Valves hang below a steel chassis at the top rear of an amplifier cabinet, and this panel closes the space behind both. Heights are from the chassis underside, widths from the centreline. The lined opening reaches ±281 mm and 140 mm up. The chassis takes M4 screws at 0 and ±200 mm, 13 and 127 mm up. Wooden battens take 4.2 mm screws at ±270 mm, 106.5 mm up and 28.5 mm down. The chassis lips lie 7 mm inside the cabinet's rear edge, with a 1 mm screening sheet against them. The hottest valves reach 99 mm down, at about 200 °C and 25 mm from the panel, and their heat must get out. A steel cage with 6 mm air slots stands between them and the panel, 13 mm from it, and keeps fingers off them. The panel gets a 1 mm cloth covering. 150 a year.

The 7 mm behind the lips, less the screening sheet, leaves 6 mm, so the panel is 6 mm plywood. At 558 mm wide it has 1 mm for cloth and 1 mm of play on each side. It is 250 mm high and ends 112 mm below the chassis, 13 mm past the valve tips.

Two slots, 180 × 45 mm, let the heat out. They are centred 140 mm either side and 47 mm below the chassis, level with the valves. Round ends suit the router and let the cloth turn through without splitting. The outer edges are rounded to 3 mm for the same cloth.

The panel is held by wood and steel at once, and these never line up exactly. So the batten holes are 5 mm, and the M4 holes 6 mm to give 1 mm of float all round.

The part in FreeCAD (millimetres):

```python
"""Upper back. The origin is the middle of its inner face, 13 mm above the chassis underside; Y points up and Z out of the cabinet."""

import FreeCAD as App
import Part
from FreeCAD import Vector

WIDTH = 600
HEIGHT = 595
WALL = 18
CLOTH = 1
FOOT_H = 18
FLOOR = FOOT_H + CLOTH + WALL
INSIDE_W, INSIDE_H = WIDTH - 2 * WALL, HEIGHT - 2 * WALL
MID, CEILING = FLOOR + INSIDE_H / 2, FLOOR + INSIDE_H
BAFFLE_W, BAFFLE_H = INSIDE_W - 6, INSIDE_H - 6
REAR_PLY = 6
REAR_SCREW_X = 270
REAR_SCREW_ZS = (-245, -110, 110, 245)
UPPER_H = 250
REAR_R = 4
REAR_EDGE_R = 3
UPPER_Z = (BAFFLE_H - UPPER_H) / 2
VENT_L, VENT_W, VENTS = 180, 45, ((-140, -60), (140, -60))
LOOSE_CLEAR = 5
LID_CLEAR = 6
CHASSIS_H = 140
CHASSIS_Z = CEILING - CLOTH - CHASSIS_H / 2
LIP_SCREW_IN = 13
LID_SCREW_XS = (-200, 0, 200)
LID_SCREWS = [(x, s * (CHASSIS_H / 2 - LIP_SCREW_IN)) for s in (-1, 1) for x in LID_SCREW_XS]


def rear_screws(middle):
    return [(x, z - middle) for x in (-REAR_SCREW_X, REAR_SCREW_X) for z in REAR_SCREW_ZS if z * middle > 0]


def lid_screws(middle):
    """The screws into the chassis's lips, on a panel whose middle lies at that height."""
    return [(x, CHASSIS_Z + y - middle) for x, y in LID_SCREWS]


def vent(x, y):
    """A round-ended slot through the panel, centred on x, y."""
    r = VENT_W / 2
    left, right = x - VENT_L / 2 + r, x + VENT_L / 2 - r
    z = -1
    a, b = Vector(left, y - r, z), Vector(right, y - r, z)
    c, d = Vector(right, y + r, z), Vector(left, y + r, z)
    outline = Part.Wire([
        Part.LineSegment(a, b).toShape(),
        Part.Arc(b, Vector(right + r, y, z), c).toShape(),
        Part.LineSegment(c, d).toShape(),
        Part.Arc(d, Vector(left - r, y, z), a).toShape(),
    ])
    return Part.Face(outline).extrude(Vector(0, 0, REAR_PLY + 2))


def drill(x, y, diameter):
    return Part.makeCylinder(diameter / 2, REAR_PLY + 2, Vector(x, y, -1))


panel = Part.makeBox(BAFFLE_W, UPPER_H, REAR_PLY, Vector(-BAFFLE_W / 2, -UPPER_H / 2, 0))
corners = [e for e in panel.Edges if abs(e.Vertexes[0].Z - e.Vertexes[-1].Z) > 1e-6]
panel = panel.makeFillet(REAR_R, corners)
panel = panel.cut([vent(x, y) for x, y in VENTS])

outer_edges = [e for e in panel.Edges if all(abs(v.Z - REAR_PLY) < 1e-6 for v in e.Vertexes)]
panel = panel.makeFillet(REAR_EDGE_R, outer_edges)

holes = [drill(x, y, LOOSE_CLEAR) for x, y in rear_screws(UPPER_Z)]
holes += [drill(x, y, LID_CLEAR) for x, y in lid_screws(MID + UPPER_Z)]
panel = panel.cut(holes)

result = panel
Part.show(result)
```
